- Holds one NH3 fuse's two contact clips, insulated, on a mounting plate. 690 V, 8 kV impulse, 445 A continuously in the closed enclosure, 630 A in free air.
- Datum: plate face, fuse centre; y runs along the fuse.
- Clips: floors 42 mm wide and 3 mm thick, from y 40 to 69 at each end, undersides 26 mm up. Bars 30 x 6 mm lie on them and run outward, 29 mm up.
- Clip screws: M8 at y ±52, heads below. Each has a steel washer 21 x 2 mm and, between washer and clip, a steel sleeve 16 mm in diameter and 4 mm long.
- Plate screws: M6 at y ±25, washers 14 mm.
- Barrier brackets may lie under either long side: feet 1.5 mm thick, 70 mm long, reaching in to x 19, each with a peg 3 x 1.5 mm at x 20. Their webs stand at x ±37.5.
- Pulling a fuse loads each clip with 200 N, away from the plate.
- 6,000 a year, three per enclosure.

The base insulates 690 V and stays under clamping load beside warm copper, where a thermoplastic would creep. It is therefore compression-moulded BMC, 60 x 174 mm.

- **Two pedestals, 29 mm high:** recesses 3 mm deep and 42.8 mm wide hold the clips against turning, and bring their floors level with the top, so the bars lie flat.
- **Clip screws:** a 4 mm ledge matches the steel sleeve's length. The screw's force runs through steel and copper, and no plastic can relax in the joint that carries the current.
- **Floor, 8 mm:** it is 6.5 mm under the screws' washers. A pull of 200 N acts 27 mm outside each screw: 5,400 N mm. Even at 6.5 mm over the net 53 mm width, that gives 14 MPa.
- **Coring:** pockets from below leave 5 mm under the clip seats, so thick lumps do not slow the cure.
- **Bracket seats:** 1.5 mm deep under both sides, with 3.6 mm peg holes. The base clamps a bracket and still lies flat.

Two spare 5.5 mm fixing holes are included.

The part in build123d (millimetres):

```python
"""Fuse base."""

from build123d import *

DRAFT = 1
ROOT_R, EDGE_R = 1, 1
PLAY = 0.2  # a side, round what sits or runs in a moulding
SNUG = 0.1  # a side, round what a moulding locates
SEAT_PLAY = 0.3  # a side, round what is screwed down in a moulding
SIDES = (-1, 1)
M6_CLEAR = 6.6
FIXING_WASHER = (6.4, 14, 1.5)
BASE_W, BASE_L, BASE_R, BASE_FLOOR, BASE_WALL = 60, 174, 5, 8, 5
PEDESTAL_FOOT_Y, PEDESTAL_Y, VALLEY_R = 33, 38, 2
BASE_SCREW_Y, SPARE_FIXING, SPARE_FIXING_D = 25, (15, -12.5), 5.5
CLIP_GAP = 80
CLIP_L = 24
CLIP_T = 3
CLIP_W = 42
CLIP_Z = 26
HEEL_L = 5
CLIP_Y = (CLIP_GAP + CLIP_L) / 2
TONGUE_Z = CLIP_Z + CLIP_T
CLIP_SLEEVE = (8.4, 16, 4)
CLIP_SCREW_WELL = 22.5
CLIP_SLEEVE_Z = CLIP_Z - CLIP_SLEEVE[2]
SIDE_CORE, SIDE_CORE_AT, END_CORE_L, CORE_R = (11, 18), (19.5, 50.5), 17, 3
BRACKET_L = 70
BRACKET_T = 1.5
BRACKET_TOE = 19
PEG_X = 20
PEG_HOLE = 3.6
PEG_WELL_D = 6.6
BRACKET_SEAT = (BASE_W - 2 * (BRACKET_TOE - PLAY), BRACKET_L + 2 * PLAY)
FOOT_T = 6.5


def rect(w, h, r=0, at=((0, 0),), turn=0):
    with BuildSketch() as sketch:
        with Locations(*at):
            RectangleRounded(w, h, r, turn) if r else Rectangle(w, h, turn)
    return sketch.sketch


def disc(d, at=((0, 0),)):
    with BuildSketch() as sketch:
        with Locations(*at):
            Circle(d / 2)
    return sketch.sketch


def outline(*corners, r=0):
    with BuildSketch() as sketch:
        with BuildLine():
            Polyline(*corners, close=True)
        make_face()
        if r:
            fillet(sketch.vertices(), r)
    return sketch.sketch


def pad(sketch, z0, z1, taper=0, mode=Mode.ADD):
    """Extrudes the sketch from z0 to z1; with a taper it narrows toward z1, with a negative one it widens."""
    neutral = Plane((0, 0, z0), z_dir=(0, 0, z1 - z0))
    solids = extrude(Pos(0, 0, z0) * sketch, abs(z1 - z0), dir=neutral.z_dir, mode=Mode.PRIVATE).solids()
    if taper:
        solids = [s.draft(s.faces().filter_by(Plane.XY, reverse=True), neutral, taper) for s in solids]
    add(solids, mode=mode)


def pocket(sketch, z0, z1, taper=0):
    pad(sketch, z0, z1, taper, Mode.SUBTRACT)


def through(sketch, plane, width, mode=Mode.ADD):
    """Extrudes the sketch evenly to both sides of the plane."""
    extrude(plane * sketch, width / 2, both=True, mode=mode)


def level(part, z):
    """The edges that lie at the height z."""
    return part.edges().filter_by(lambda e: all(abs((e @ t).Z - z) < 0.001 for t in (0, 0.3, 1)))


def both_sides(half):
    """A line that is symmetric about X = 0, from its right half."""
    return [(-x, y) for x, y in reversed(half)] + half


def mirrored(x, y):
    return sorted({(sx * x, sy * y) for sx in SIDES for sy in SIDES})


end_core_y = BASE_L / 2 - BASE_WALL - END_CORE_L / 2
with BuildSketch() as valley:
    add(outline(*both_sides([(PEDESTAL_FOOT_Y, BASE_FLOOR), (PEDESTAL_Y, TONGUE_Z)])))
    fillet(valley.vertices().group_by(Axis.Y)[0], VALLEY_R)
with BuildPart() as base:
    pad(rect(BASE_W, BASE_L, BASE_R), 0, TONGUE_Z, DRAFT)
    fillet(level(base, TONGUE_Z), EDGE_R)
    through(valley.sketch, Plane.YZ, BASE_W, Mode.SUBTRACT)
    pocket(rect(CLIP_W + 4 * PLAY, CLIP_GAP + 2 * (CLIP_L + HEEL_L + PLAY)), TONGUE_Z, CLIP_Z, DRAFT)
    # Coring of the pedestals
    pocket(rect(BASE_W - 2 * BASE_WALL, END_CORE_L, CORE_R, mirrored(0, end_core_y)), 0, CLIP_Z - BASE_WALL, DRAFT)
    pocket(rect(*SIDE_CORE, CORE_R, mirrored(*SIDE_CORE_AT)), 0, CLIP_Z - BASE_WALL, DRAFT)
    fillet(level(base, CLIP_Z - BASE_WALL), ROOT_R)
    # A steel washer and sleeve take the clip screw's force, so that no plastic lies in the joint that carries the current
    pocket(disc(CLIP_SCREW_WELL, mirrored(0, CLIP_Y)), 0, CLIP_SLEEVE_Z, DRAFT)
    pocket(disc(CLIP_SLEEVE[1] + 2 * SNUG, mirrored(0, CLIP_Y)), CLIP_SLEEVE_Z, CLIP_Z, -DRAFT)
    pocket(disc(FIXING_WASHER[1] + 2 * SEAT_PLAY, mirrored(0, BASE_SCREW_Y)), FOOT_T, BASE_FLOOR + VALLEY_R, -DRAFT)
    pocket(disc(M6_CLEAR, mirrored(0, BASE_SCREW_Y)), FOOT_T, 0, -DRAFT)
    pocket(disc(SPARE_FIXING_D, [(s * SPARE_FIXING[0], s * SPARE_FIXING[1]) for s in SIDES]), BASE_FLOOR, 0, -DRAFT)
    # The base clamps a barrier's bracket under either side, and a hole takes the bracket's peg
    pocket(rect(*BRACKET_SEAT, at=mirrored(BASE_W / 2, 0)), 0, BRACKET_T)
    pocket(disc(PEG_HOLE, mirrored(PEG_X, 0)), BASE_FLOOR, 0, -DRAFT)
    pocket(disc(PEG_WELL_D, mirrored(PEG_X, 0)), 0, 2 * BRACKET_T, DRAFT)

result = base.part
```
